Two folding blades must be carried on top of a drone motor that turns at 6,200 rpm with 1.25 N m, each blade pulling outward with 850 N. The motor's top face offers a 4 mm pilot, 3 mm high, and two M3 threads 12 mm apart; each blade has a root 15 mm wide and 5 mm thick and reaches 238 mm beyond its pivot, for a rotor of 508 mm. A bush 6.5 mm long in each blade's eye is clamped by an M4 countersunk screw between this part and a flat plate above. Blades fold at least 85° either way by hand, spray is everywhere, and the yearly need is 900.

A 508 mm rotor with 238 mm blades puts the pivots 16 mm from the axis. The hub is a flat foot of 48 x 20 x 5 mm with a central boss, milled from 6061 in two set-ups.

The boss rises 6.5 mm above the foot, level with the bushes. The plate above therefore lies flat on both, and each blade is held from two sides. The foot then takes half of 850 N, which is about 6 MPa at the screw hole.

The boss is 16 mm wide and clears the round blade roots by 0.5 mm. The blades swing 93° before their necks meet its corners.

A 4 mm bore centres the hub on the pilot, and two 3.4 mm holes pass the motor's screws, which also hold the plate above. The pivot holes are 4.1 mm, close on M4 since these screws act as pins, and countersunk below so that the hub lies flat on the motor's top face.

CAD program (CadQuery, mm):

```python
"""Propeller hub."""

import cadquery as cq

SIDES = (1, -1)
CLEAR = {2: 2.4, 2.5: 2.9, 3: 3.4, 4: 4.5, 5: 5.5}
LEAD = 0.5  # lead-in chamfer of bores and spigots
PIVOT_HOLE = 4.1
PROP_HUB, PROP_HUB_R, PROP_FOOT, PROP_BOSS = (48, 20), 8, 5, 16
PROP_PILOT, PROP_SCREWS = 4, [(0, -6), (0, 6)]  # motor seat: 4 mm pilot, two M3 on a 12 mm circle
BLADE_X = 16
BLADE_ROOT_T = 5
BLADE_WASHER = (14, 6.2, 0.8)
WAVE_GAP = 0.7

SUNK_D = {3: 6.72, 4: 8.96}  # ISO 10642

BLADE_PIVOTS = [(s * BLADE_X, 0) for s in SIDES]
BUSH_L = BLADE_ROOT_T + BLADE_WASHER[2] + WAVE_GAP
PROP_TOP = PROP_FOOT + BUSH_L

boss = cq.Workplane("XY").rect(PROP_BOSS, PROP_HUB[1]).extrude(PROP_TOP)

result = (
    cq.Workplane("XY")
    .rect(*PROP_HUB)
    .extrude(PROP_FOOT)
    .edges("|Z")
    .fillet(PROP_HUB_R)
    .union(boss)
    .faces("<Z")
    .workplane(origin=(0, 0, 0))
    .cskHole(PROP_PILOT, PROP_PILOT + 2 * LEAD, 90)
    .pushPoints(PROP_SCREWS)
    .hole(CLEAR[3])
    .pushPoints(BLADE_PIVOTS)
    .cskHole(PIVOT_HOLE, SUNK_D[4], 90)
)
```
